A folded steel bulkhead lies between the suction and exhaust chambers of a fume extractor. Its corners stay open after folding, and air that leaks up through them goes round the blowers again. Design the seal that shuts its whole edge from above.

Datum: the bulkhead's top face z 0; x 0 on the machine's middle plane, y 0 at mid-width.
- Walls round it: x 1.21 and 297, y ±368.79 mm. From x 1.21 to 16 a beam's flange, 1.21 mm thick, lines each side wall.
- Openings: about 4 mm square at the corners by x 297, and 15 × 2.6 mm slots beside the beam's flanges.
- A removable blower plate covers x 46 to 282, y ±313.

With the hose blocked, 12 kPa pushes upward through the gaps. All faces are powder-coated steel, and the blowers shake them. The fitter works through a 244 × 640 mm window 244 mm above. Two per machine, 600 a year.

Polyurethane sealant suits gaps of uneven shape: it is gunned in place through the deck's window, smoothed, and stays flexible when the blowers shake the sheet. It needs no tool of its own.

The bead is a closed ring along all four walls, 8 mm wide and 4 mm high. The corner openings are about 4 mm across, so 8 mm leaves another 4 mm bonded to sound sheet. Beside the centre beam the ring steps inward round the 1.21 mm flanges and follows them to x 16.

The load is small. On the largest slot it is 15 × 2.6 mm × 0.012 N/mm² = 0.5 N.

Along the end wall the bead reaches in to x 289. That is 7 mm clear of the blower plate, so the plate can be lifted out without cutting the seal.

One ring takes about 2.03 m × 8 × 4 mm = 65 ml.

The part in build123d (millimetres):

```python
"""Bulkhead bead. Sealant all round a bulkhead, gunned in through the deck's window."""

from build123d import *

SHEET = 1.21  # 18 gauge
CUT_R = 8  # the corners of windows and cover plates
BEAD_W, BEAD_T = 8, 4  # a bead of sealant shuts the open corners and bend reliefs of the air chambers
NARROW = 16  # flanges behind rivets that stand near an edge
BASE_W = 740
SIDE_Y = BASE_W / 2
IN_Y = SIDE_Y - SHEET
BAY_X = 297  # walls between the air chambers and the end bays


def plate(length, width, t, at=(0, 0), radius=0, mode=Mode.ADD):
    with BuildSketch() as outline, Locations(at):
        RectangleRounded(length, width, radius) if radius else Rectangle(length, width)
    extrude(outline.sketch, t, mode=mode)


def window(length, width, t, at=(0, 0), radius=CUT_R):
    plate(length, width, t, at, radius, Mode.SUBTRACT)


def profile(corners):
    """Draws an outline in the open sketch; a corner is (x, y) or (x, y, radius)."""
    with BuildSketch(mode=Mode.PRIVATE) as outline:
        Polygon(*(corner[:2] for corner in corners), align=None)
        for x, y, radius in (corner for corner in corners if len(corner) == 3):
            fillet(outline.vertices().sort_by_distance((x, y))[0], radius)
    add(outline.sketch)


half = [(BAY_X, IN_Y), (NARROW, IN_Y), (NARROW, IN_Y - SHEET), (SHEET, IN_Y - SHEET, SHEET)]
with BuildPart() as part:
    with BuildSketch():
        profile(half + [(x, -y, *radius) for x, y, *radius in reversed(half)])
    extrude(amount=BEAD_T)
    window(BAY_X - SHEET - 2 * BEAD_W, 2 * (IN_Y - BEAD_W), BEAD_T, ((BAY_X + SHEET) / 2, 0))

result = part.part
```
